- One piece for two places on a sheet-steel cabinet door, each where a 20 mm round rubber buffer meets it.
- Place A, door fully open: the buffer strikes the outside of the door's 2.5 mm side skin, 110 mm from the hinge line and 9.5 mm below the top plate's underside. A 70 N push at the door's edge, 950 mm out, becomes 70 × 950/110 = 605 N. The piece backs the skin from inside.
- Place B, door shut: the piece hangs from the top plate, and the buffer presses on its face 16.5 mm below that plate. Squeezed 2.5 of its 20 mm, the rubber pushes with about 314 × 5 × 0.125 = 200 N.
- Room at B: a fixed angle lies 37.5 mm below the top plate.
- Hot spray with rust inhibitor.
- 300 a year.

Both places need a stiff piece under the top plate, so one plain block does for both: 8 mm flat bar in S235, 40 × 30 mm, sawn with no holes.

With the door open, 605 N lands on the 2.5 mm skin. The block brings the steel there to 10.5 mm, and its upper edge also passes load into the top plate.

With the door shut it works as a short lug. Bending at its root is 200 × 16.5 / (40 × 8²/6) = 8 MPa, so it does not give and the rubber keeps its squeeze.

The 30 mm height covers the buffer to 3.5 mm below its rim and clears the fixed angle by 7.5 mm. The 40 mm width leaves 10 mm on each side of the rubber, so the buffer need not be placed exactly.

It sits inside the door and stays bare.

The model, in build123d:

```python
"""Buffer pad, drawn lying flat: on the door y points up to the top plate, and the face on z = 0 is toward the buffer."""

from build123d import *

BUFFER_PAD = (40, 30, 8)
Z = Vector(0, 0, 1)
CUT = Mode.SUBTRACT
ON_BASE = (Align.CENTER, Align.CENTER, Align.MIN)


def at(point, way=Z, across=None):
    """The place at a point with z along way, and x along across."""
    return Plane(point, x_dir=across, z_dir=way).location


def drill(d, depth, places=((0, 0, 0),), way=Z):
    with Locations(*[at(Vector(place), way) for place in places]):
        Cylinder(d / 2, depth, align=ON_BASE, mode=CUT)


def flat(length, width, thickness, holes=(), d=0):
    with BuildPart() as piece:
        Box(length, width, thickness, align=ON_BASE)
        if holes:
            drill(d, thickness, holes)
    return piece.part


result = flat(*BUFFER_PAD)
```
